We need the front cover of a tap-off box that plugs into busbar trunking, sealed to IP54, 10,000 a year. Heights count from its joint with the base; X and Y from its centre.

- The base is 169 x 189 at the joint. Its tongue, 1.9 thick and 4.8 high, runs 1.6 inside a 170 x 190 outline and must press a 4 mm foam cord by 1.3. Thread-forming 4 mm screws come from behind at (±75, ±85), through 3 mm of base, and reach height 13. Round each screw an O-ring of 1.2 mm cord lies in the base's face, in a seat 7.1 wide and 0.9 deep, for the cover to press.
- A breaker nose, 71.2 x 45, stands through the front at Y 35, up to height 36.7.
- A hinged window covers it, centred on the nose. Its pin, 2.5 x 40 with the upper 4 mm knurled to 2.8, lies at X −59.5, height 26.5, in a knuckle 30 long. Its flange, 104 x 66, rests at height 28 on foam 3 thick, 99 x 61 outside, to be squeezed to 2. On the right its springy hook, with an eye 13 wide, has its inner face at X 54.6 and pulls with 14 N at height 23.

The cover carries no live part, so tough, flame-retardant PC-ABS will do, injection moulded with 2.5 mm walls.

The rim's skirt and the stepped front's inner lip form a groove 3.6 mm wide, so the 4 mm cord stays in by itself. Its floor is 7.5 mm above the joint, which gives the 1.3 mm squeeze. The screw bosses meet the base and stop the squeeze there; the skirt ends 0.3 mm short. The bosses also press the O-rings by 0.3 mm, which seals the screw holes, as these lie inside the cord. Each screw has 10 mm of thread in a 3.3 mm pilot, 2.5 diameters.

The window's seat rises to height 26, leaving 2 mm for the foam. The opening is 72.4 x 46, about 0.6 mm clear at the nose's sides and 0.5 above and below, with a lead-in behind. Two 5 mm lugs take the pin with 0.25 mm of play at each end of the knuckle. Their bores are 2.6 mm, so the knurl bites into the upper one and holds the pin. The barb is 8 mm wide, so the eye has 2.5 mm a side for sag, and is raked 15° so that the hook lets go under load. Slides free the pin bores and the barb.

The part in build123d (millimetres):

```python
"""Cover."""

from math import radians, tan
from build123d import *

WIDTH, HEIGHT, CORNER = 170, 190, 8.5
DRAFT = 1
FINE_DRAFT = 0.5
COVER_DEPTH, COVER_WALL, RIM_DEPTH, STEP = 20, 2.5, 10, 5
SKIRT = 1.4
SEAM_GAP = 0.3
GROOVE_DEPTH = RIM_DEPTH - COVER_WALL
CORNERS = [(i, j) for i in (-1, 1) for j in (-1, 1)]
COVER_SCREWS = [(75 * i, 85 * j) for i, j in CORNERS]  # from the rear, so that only an unplugged box opens
COVER_PILOT = 3.3
BOSS_D = 8.4
CLOSE_BORE = 4.3
PILOT_LEAD = 3
WINDOW_Y = 35
SEAT_W, SEAT_H, SEAT_R, SEAT_TOP = 104, 66, 8, 6
OPENING_W, OPENING_H, COLLAR_TOP = 72.4, 46, 10  # four modules, DIN 43880
FLANGE_LIP = SEAT_TOP + 0.5
HINGE_X = -59.5
KNUCKLE_L = 30
LUG_D = 7.5
LUG_T = 5
HINGE_PLAY = 0.25
PIN_L = 40
LUG_BORE = 2.6
CATCH_GAP = 2.6
BARB_W = 8
BARB_UNDER = 3
BARB_GRIP = 0.9
BARB_RAKE = 15
CATCH_X = SEAT_W / 2 + CATCH_GAP
CUT = Mode.SUBTRACT


def block(w, h, r, z0, z1, at=((0, 0),), draft=DRAFT, edge=0):
    """Rounded blocks, w x h at z0, that narrow by their draft toward z1, where the edge may be rounded."""
    with BuildPart() as part:
        with BuildSketch():
            Circle(r) if w == 2 * r else RectangleRounded(w, h, r) if r else Rectangle(w, h)
        extrude(amount=abs(z1 - z0), taper=draft)
        if edge:
            fillet(part.edges().group_by(Axis.Z)[-1], edge)
    return [Pos(x, y, z0) * Rot(0 if z1 > z0 else 180, 0, 0) * part.part for x, y in at]


def post(d, z0, z1, at=((0, 0),), draft=FINE_DRAFT, edge=0):
    return block(d, d, d / 2, z0, z1, at, draft, edge)


def outline(inset, w=WIDTH, h=HEIGHT, r=CORNER):
    return w - 2 * inset, h - 2 * inset, r - inset


def seat_outline(inset):
    return outline(inset, SEAT_W, SEAT_H, SEAT_R)


def columns(d, r, z0, z1):
    """Columns round the cover screws, run out square into the corners."""
    at = [(x + i * d / 2, y + j * d / 2) for (x, y), (i, j) in zip(COVER_SCREWS, CORNERS)]
    return block(2 * d, 2 * d, r, z0, z1, at, FINE_DRAFT)


def barb():
    """The window's keeper on the right of the seat, with a lead-in, raked to let go under the gasket's load."""
    root, tip = SEAT_W / 2 - 1, CATCH_X + BARB_GRIP
    under = [(x, BARB_UNDER + (x - CATCH_X) * tan(radians(BARB_RAKE))) for x in (root, tip)]
    with BuildPart() as part:
        with BuildSketch(Plane.XZ):
            Polygon(*under, (tip, BARB_UNDER + 0.7), (tip - 1.4, SEAT_TOP), (root, SEAT_TOP), align=None)
        extrude(amount=BARB_W / 2, both=True)
    return part.part


def hinge_bores(bore):
    return [Pos(HINGE_X, 0, FLANGE_LIP) * Rot(turn, 0, 0) * bore for turn in (90, -90)]


def lug_bores(reach=PIN_L):
    return hinge_bores(*post(LUG_BORE, KNUCKLE_L / 2 - 1, reach, draft=0))


window, under = [(0, WINDOW_Y)], COVER_DEPTH - COVER_WALL
lug_top, lug_y = FLANGE_LIP + LUG_D / 2, (KNUCKLE_L + LUG_T) / 2 + HINGE_PLAY
with BuildPart() as lugs:
    with BuildSketch(Plane.XZ) as side:
        left, right = HINGE_X - LUG_D / 2, -SEAT_W / 2
        Polygon((left - 0.2, 0), (right + 1, 0), (right + 1, SEAT_TOP), (right - 0.8, SEAT_TOP), (right - 2, lug_top), (left, lug_top), align=None)
        fillet(side.vertices().group_by(Axis.Y)[-1].sort_by(Axis.X)[0], LUG_D / 2)
    extrude(amount=PIN_L, both=True)
    add(Part(block(30, LUG_T, 0, 0, lug_top + 1, [(HINGE_X, -lug_y), (HINGE_X, lug_y)], FINE_DRAFT)), mode=Mode.INTERSECT)
    add(lug_bores(), mode=CUT)
with BuildPart() as room:
    add(block(*outline(STEP + COVER_WALL - 0.2), SEAM_GAP, under, edge=0.5))
    add(columns(BOSS_D, BOSS_D / 2, under, 0), mode=CUT)
with BuildPart() as cover:
    add(block(*outline(0), SEAM_GAP, RIM_DEPTH, edge=2.5))
    add(block(*outline(SKIRT), SEAM_GAP, GROOVE_DEPTH), mode=CUT)
    # the stepped front; its wall runs on down as the groove's inner lip
    add(block(*outline(STEP), GROOVE_DEPTH, COVER_DEPTH, edge=2) + block(*outline(STEP), GROOVE_DEPTH, SEAM_GAP))
    add(room.part, mode=CUT)
    # window seat, collar and device opening
    add(block(*seat_outline(0), COVER_DEPTH, COVER_DEPTH + SEAT_TOP, window))
    add(block(OPENING_W + 2 * COVER_WALL, OPENING_H + 2 * COVER_WALL, 2.5, COVER_DEPTH + SEAT_TOP, COVER_DEPTH + COLLAR_TOP, window, edge=1))
    add(block(*seat_outline(COVER_WALL), under, under + SEAT_TOP, window), mode=CUT)
    add(block(OPENING_W, OPENING_H, 0.5, COVER_DEPTH + COLLAR_TOP, under, window, FINE_DRAFT), mode=CUT)
    add(block(OPENING_W + 2, OPENING_H + 2, 1.5, under + SEAT_TOP, under + SEAT_TOP + 2, window, 30), mode=CUT)  # lead-in for the breaker's nose
    with Locations((0, WINDOW_Y, COVER_DEPTH)):
        add([lugs.part, barb()])
    # screw bosses: they meet the base's columns and limit the gasket's squeeze
    add(post(BOSS_D + 0.4, SEAM_GAP, 0, [(x + 0.4 * i, y + 0.4 * j) for (x, y), (i, j) in zip(COVER_SCREWS, CORNERS)]))
    add(post(COVER_PILOT, 0, under - 1, COVER_SCREWS) + post(CLOSE_BORE, 0, PILOT_LEAD, COVER_SCREWS), mode=CUT)

result = cover.part
```
